This closes the gear end of a servo and mounts it. Datum: case centre, z from the servo's bottom.
- Seam at z 27, 40.5 x 20 mm. The case below has four lips, 1.2 high, 38.37 x 17.87 over their outsides.
- Output axis at x -9.5: bearing 10 across, z 35.6 to 38.6, carrying 125 N; 6 mm shaft through; wheel 17.1 across, to z 32.5; a horn turns above z 40.6.
- Bushes 4.04 across, 2.8 long, from z 35.3 at x 1.25 and 10.25; wheel 14.5 across at x 1.25, to z 35. The gear at x 10.25 is 15.1 across to z 28.1, 9.2 to z 32 and 5.1 to z 35.1.
- A 2 mm pin on the output wheel, 5.8 mm from its axis, reaches z 34.5 and points to -x at centre. Stop it at 100 degrees each way; 220 N.
- Case screws, 2 mm, on 35.6 x 15.2, reach z 31.5.
- Mounting holes 4.6 mm on 49.8 x 10.

Bearing and bush axes true to 0.03 mm. Greased, 0 to 60 °C. 50,000 a year.

The output wheel leaves little width, so the walls are 1.2 mm and the roof 1.4 mm, moulded in PA6-GF30. The roof is at z 37. That is too low for the bearing and bushes, so a 13.4 mm tower and a spine rise over them. The crown ends at z 40, 0.6 mm under the horn.

The bearing seat is 9.95 mm, a press fit, with a shoulder that touches only the outer ring. I leave stock in this seat and both bush pockets and mill them in one set-up with the rebates for the lips. That ties the upper seats to the lower ones, which moulding alone would not.

Two posts hang from the roof as stops. They run into the side walls, which then share the 220 N, and one corner of each is cut back for the neighbouring wheel. Their ends are turned 10 degrees to the walls, so the posts are 4.5 mm long: the whole end then enters the wall, by at least 0.15 mm. At 3.9 mm only about 1 mm of each end would meet it; the rest would stand up to 0.4 mm off, a wedge too thin for the mould's steel. The ears are 2.3 mm thick, with a rib below and a gusset above. Screw pilots are 1.6 mm and 6 mm deep, for thread-forming screws.

CAD program (FreeCAD, mm):

```python
"""Top cover. With stock in its seats, and without the rebates of the register, it is the moulding."""

import math

import FreeCAD as App
import Part
from FreeCAD import Vector

CASE_L, CASE_W, CASE_R = 40.5, 20, 1.5
TOP_SEAM = 27
ROOF = 37
DRAFT = 0.6
WALL, FLOOR = 1.2, 1.4
LIP_H = 1.2
LEAD_IN = 0.3
INSIDE_R = 0.4
SCREW_PATTERN = (35.6, 15.2, 2, 2)
SCREW_BOSS_D = 4.2
SCREW_PILOT_D = 1.6
SCREW_PILOT_DEPTH = 6
REGISTER_L = 38.4
REGISTER_W = 17.9
REGISTER_CUTTER_D = 3
TOP_LIP_SIDE, TOP_LIP_END = 27.6, 7.2
EAR_L, EAR_T, EAR_R = 54.2, 2.3, 1.2
EAR_PATTERN = (49.8, 10, 2, 2)  # the mounting holes of a standard-size servo
EAR_HOLE_D, EAR_SLOT_W = 4.6, 3
EAR_RIB_T, EAR_RIB_H, EAR_RIB_X, EAR_RIB_GAP = 1.5, 1.3, 26, 0.15
GUSSET_H = 2
NOSE_X, NOSE_Z = -18.1, 33
GROOVE_X, GROOVE_W, GROOVE_DEPTH = 0.6, 2.2, 0.45
STEP_X, STEP_RUN, LOW_ROOF = 12.7, 1.5, 34.5
ROOF_EDGE_R = 0.4
SPINE_W, SPINE_TOP = 8.4, 39.3
TOWER_D, CROWN_D, CROWN_TOP, SHAFT_HOLE_D = 13.4, 12, 40, 6.4
SLOPE_INSET, INNER_NOSE_Z = 0.7, 30.2
STOP_POST, STOP_POST_H = (4.5, 3.4), 2.7  # long enough for the whole end to enter the side wall
CEILING = ROOF - FLOOR
PINION_1, WHEEL_2 = (0.3, 11, 0.4), (0.3, 49, -0.4)
WHEEL_3 = (0.4, 35, -0.4)
PINION_3, OUTPUT_WHEEL = (0.5, 10, 0.4), (0.5, 33, -0.4)


def centres(pinion, wheel):
    return pinion[0] * (pinion[1] + wheel[1]) / 2


def tip_r(gear):
    return gear[0] * (gear[1] / 2 + 1 + gear[2])


OUTPUT_X = -9.5
CENTRE_X = OUTPUT_X + centres(PINION_3, OUTPUT_WHEEL)
BELL_X = CENTRE_X + centres(PINION_1, WHEEL_2)
PIN_D = 2
BUSH_D = 4
BUSH_SUNK = 2.5
WHEEL_ROOM = 0.25
BEARING_D = 10
BEARING_W = 3
BEARING_SEAT_D = BEARING_D - 0.05
OUTER_SHOULDER_D = 8.6
RELIEF = 0.2
STOP_ANGLE = 100


def draft_inset(height):
    return height * math.tan(math.radians(DRAFT))


def grid(dx, dy, nx, ny):
    return [(dx * (i - (nx - 1) / 2), dy * (j - (ny - 1) / 2)) for i in range(nx) for j in range(ny)]


def polar(x, y, r, angle):
    return x + r * math.cos(angle), y + r * math.sin(angle)


def ring(corner, z):
    """A closed wire from the arcs of its first corner, repeated in the other three."""
    edges, points = [], []
    for sx, sy in ((1, 1), (-1, 1), (-1, -1), (1, -1)):
        arcs = [Vector(sx * x, sy * y, z) for x, y in corner][::sx * sy]
        if points:
            edges.append(Part.LineSegment(points[-1], arcs[0]).toShape())
        for i in range(0, len(arcs) - 1, 2):
            edges.append(Part.Arc(arcs[i], arcs[i + 1], arcs[i + 2]).toShape())
        points += arcs
    edges.append(Part.LineSegment(points[-1], points[0]).toShape())
    return Part.Wire(edges)


def rounded(length, width, radius, z):
    x, y = length / 2 - radius, width / 2 - radius
    return ring([polar(x, y, radius, a * math.pi / 4) for a in range(3)], z)


def drafted_block(length, width, radius, z, height):
    inset = draft_inset(height)
    return Part.makeLoft([rounded(length, width, radius, z),
                          rounded(length - 2 * inset, width - 2 * inset, radius - inset, z + height)], True, True)


def slot(separation, width, z):
    x, r = separation / 2, width / 2
    return Part.Wire([
        Part.LineSegment(Vector(-x, -r, z), Vector(x, -r, z)).toShape(),
        Part.Arc(Vector(x, -r, z), Vector(x + r, 0, z), Vector(x, r, z)).toShape(),
        Part.LineSegment(Vector(x, r, z), Vector(-x, r, z)).toShape(),
        Part.Arc(Vector(-x, r, z), Vector(-x - r, 0, z), Vector(-x, -r, z)).toShape(),
    ])


def across(points, amount):
    """A profile of (x, z) points, extruded both ways along y."""
    wire = Part.makePolygon([Vector(x, -amount, z) for x, z in points + points[:1]])
    return Part.Face(wire).extrude(Vector(0, 2 * amount, 0))


def room(length, width, z, inset=0):
    """The inside of a case section, round its four screw bosses."""
    cx, cy = SCREW_PATTERN[0] / 2, SCREW_PATTERN[1] / 2
    boss, r = SCREW_BOSS_D / 2 + inset, INSIDE_R - inset
    # Centres of the fillets between each boss and the two walls
    x1 = length / 2 - inset - r
    y1 = cy - math.sqrt((boss + r) ** 2 - (x1 - cx) ** 2)
    y2 = width / 2 - inset - r
    x2 = cx - math.sqrt((boss + r) ** 2 - (y2 - cy) ** 2)
    a1 = math.atan2(cy - y1, cx - x1)
    a2 = math.atan2(cy - y2, cx - x2)
    return ring([
        polar(x1, y1, r, 0),
        polar(x1, y1, r, a1 / 2),
        polar(x1, y1, r, a1),
        polar(cx, cy, boss, (a1 + a2) / 2 + math.pi),
        polar(x2, y2, r, a2),
        polar(x2, y2, r, (a2 + math.pi / 2) / 2),
        polar(x2, y2, r, math.pi / 2),
    ], z)


def gear_room():
    """The hollow of the top cover"""
    end = CASE_L / 2
    length, width = CASE_L - 2 * WALL, CASE_W - 2 * WALL
    hollow = Part.makeLoft([room(length, width, TOP_SEAM),
                            room(length, width, CEILING, draft_inset(CEILING - TOP_SEAM))], True, True)
    hollow = hollow.common(across([
        (-end, TOP_SEAM), (end, TOP_SEAM), (end, LOW_ROOF - FLOOR), (STEP_X + STEP_RUN - SLOPE_INSET, LOW_ROOF - FLOOR),
        (STEP_X - SLOPE_INSET, CEILING), (NOSE_X + SLOPE_INSET, CEILING), (-end, INNER_NOSE_Z)], CASE_W))
    bell = Part.makeCylinder(SPINE_W / 2 - WALL, ROOF - LOW_ROOF, Vector(BELL_X, 0, LOW_ROOF - FLOOR))
    return hollow.fuse(bell).removeSplitter()


stock = 0

end = CASE_L / 2
cover = drafted_block(CASE_L, CASE_W, CASE_R, TOP_SEAM, ROOF - TOP_SEAM)
# Sloped nose and the step over the motor
cover = cover.common(across([
    (-end, TOP_SEAM), (end, TOP_SEAM), (end, LOW_ROOF), (STEP_X + STEP_RUN, LOW_ROOF), (STEP_X, ROOF), (NOSE_X, ROOF), (-end, NOSE_Z)], CASE_W))
cover = cover.removeSplitter()
cover = cover.makeFillet(ROOF_EDGE_R, [e for e in cover.Edges if e.BoundBox.ZMin > TOP_SEAM + EAR_T])
cover = cover.cut(across([
    (GROOVE_X - GROOVE_W / 2, ROOF), (GROOVE_X + GROOVE_W / 2, ROOF),
    (GROOVE_X + GROOVE_W / 2 - GROOVE_DEPTH, ROOF - GROOVE_DEPTH),
    (GROOVE_X - GROOVE_W / 2 + GROOVE_DEPTH, ROOF - GROOVE_DEPTH)], CASE_W))
# Ears
cover = cover.fuse(drafted_block(EAR_L, CASE_W, EAR_R, TOP_SEAM, EAR_T)).removeSplitter()
for x, y in grid(*EAR_PATTERN):
    cover = cover.cut(Part.makeCylinder(EAR_HOLE_D / 2, EAR_T, Vector(x, y, TOP_SEAM)))
for x, y in grid(EAR_L, EAR_PATTERN[1], 2, 2):
    cover = cover.cut(Part.makeBox(EAR_HOLE_D, EAR_SLOT_W, EAR_T, Vector(x - EAR_HOLE_D / 2, y - EAR_SLOT_W / 2, TOP_SEAM)))
ribs = []
for side in (1, -1):
    ribs.append(across([
        (side * (end + EAR_RIB_GAP), TOP_SEAM), (side * (end + EAR_RIB_GAP), TOP_SEAM - EAR_RIB_H),
        (side * EAR_RIB_X, TOP_SEAM - EAR_RIB_H), (side * EAR_RIB_X, TOP_SEAM)], EAR_RIB_T / 2))
    ribs.append(across([
        (side * (end - 0.5), TOP_SEAM + EAR_T), (side * EAR_RIB_X, TOP_SEAM + EAR_T),
        (side * (end - 0.5), TOP_SEAM + EAR_T + GUSSET_H)], EAR_RIB_T / 2))
cover = cover.multiFuse(ribs).removeSplitter()
# Bearing tower and the spine over the gear pins
inset = draft_inset(SPINE_TOP - LOW_ROOF)
tower = Part.makeCone(TOWER_D / 2, TOWER_D / 2 - inset, SPINE_TOP - LOW_ROOF, Vector(OUTPUT_X, 0, LOW_ROOF))
spine = Part.makeLoft([slot(BELL_X - OUTPUT_X, SPINE_W, LOW_ROOF),
                       slot(BELL_X - OUTPUT_X, SPINE_W - 2 * inset, SPINE_TOP)], True, True)
spine.translate(Vector((OUTPUT_X + BELL_X) / 2, 0, 0))
cover = cover.multiFuse([tower, spine]).removeSplitter()
cover = cover.makeFillet(ROOF_EDGE_R, [e for e in cover.Edges if e.CenterOfMass.z > SPINE_TOP - 0.01])
crown = Part.makeCylinder(CROWN_D / 2, CROWN_TOP - SPINE_TOP, Vector(OUTPUT_X, 0, SPINE_TOP))
cover = cover.fuse(crown).removeSplitter()
cover = cover.makeFillet(ROOF_EDGE_R, [e for e in cover.Edges if e.CenterOfMass.z > CROWN_TOP - 0.01])
cover = cover.cut(gear_room())
# Seat of the upper bearing
seat, seat_r = CEILING + BEARING_W, BEARING_SEAT_D / 2 - stock
profile = [(0, CEILING), (BEARING_D / 2 + LEAD_IN, CEILING), (seat_r, CEILING + LEAD_IN + stock), (seat_r, seat - stock), (OUTER_SHOULDER_D / 2, seat - stock),
           (OUTER_SHOULDER_D / 2, seat + RELIEF), (SHAFT_HOLE_D / 2, seat + RELIEF), (SHAFT_HOLE_D / 2, CROWN_TOP), (0, CROWN_TOP), (0, CEILING)]
bore = Part.Face(Part.makePolygon([Vector(OUTPUT_X + x, 0, z) for x, z in profile]))
cover = cover.cut(bore.revolve(Vector(OUTPUT_X, 0, 0), Vector(0, 0, 1), 360))
# Pockets for two bushes, and the spine cored out between them
for x in (CENTRE_X, BELL_X):
    cover = cover.cut(Part.makeCylinder(BUSH_D / 2 - stock, BUSH_SUNK, Vector(x, 0, CEILING)))
for x, length in (((CENTRE_X + BELL_X) / 2, BELL_X - CENTRE_X - BUSH_D - 2 * WALL),
                  ((OUTPUT_X + BEARING_D / 2 + CENTRE_X - BUSH_D / 2) / 2, WALL)):
    core = Part.Face(rounded(length, SPINE_W - 2 * FLOOR, INSIDE_R, CEILING)).extrude(Vector(0, 0, BUSH_SUNK))
    core.translate(Vector(x, 0, 0))
    cover = cover.cut(core)
# Two posts that the stop pin meets beyond the controlled travel
post = Part.makeBox(STOP_POST[0], STOP_POST[1], STOP_POST_H,
                    Vector(OUTPUT_X + BEARING_D / 2 + LEAD_IN, -PIN_D / 2 - STOP_POST[1], CEILING - STOP_POST_H))
post.rotate(Vector(OUTPUT_X, 0, 0), Vector(0, 0, 1), 180 - STOP_ANGLE)
post = post.cut(Part.makeCylinder(tip_r(WHEEL_3) + 2 * WHEEL_ROOM, STOP_POST_H, Vector(CENTRE_X, 0, CEILING - STOP_POST_H)))
cover = cover.multiFuse([post, post.mirror(Vector(0, 0, 0), Vector(0, 1, 0))]).removeSplitter()
for x, y in grid(*SCREW_PATTERN):
    cover = cover.cut(Part.makeCylinder(SCREW_PILOT_D / 2, SCREW_PILOT_DEPTH, Vector(x, y, TOP_SEAM)))
# Rebates for the middle case's four lips
if not stock:
    for x, y in grid(0, REGISTER_W - REGISTER_CUTTER_D, 1, 2):
        rebate = Part.Face(slot(TOP_LIP_SIDE + LEAD_IN, REGISTER_CUTTER_D, TOP_SEAM)).extrude(Vector(0, 0, LIP_H + LEAD_IN))
        rebate.translate(Vector(x, y, 0))
        cover = cover.cut(rebate)
    for x, y in grid(REGISTER_L - REGISTER_CUTTER_D, 0, 2, 1):
        rebate = Part.Face(slot(TOP_LIP_END + LEAD_IN, REGISTER_CUTTER_D, TOP_SEAM)).extrude(Vector(0, 0, LIP_H + LEAD_IN))
        rebate.rotate(Vector(0, 0, 0), Vector(0, 0, 1), 90)
        rebate.translate(Vector(x, y, 0))
        cover = cover.cut(rebate)

result = cover.removeSplitter()
Part.show(result)
```
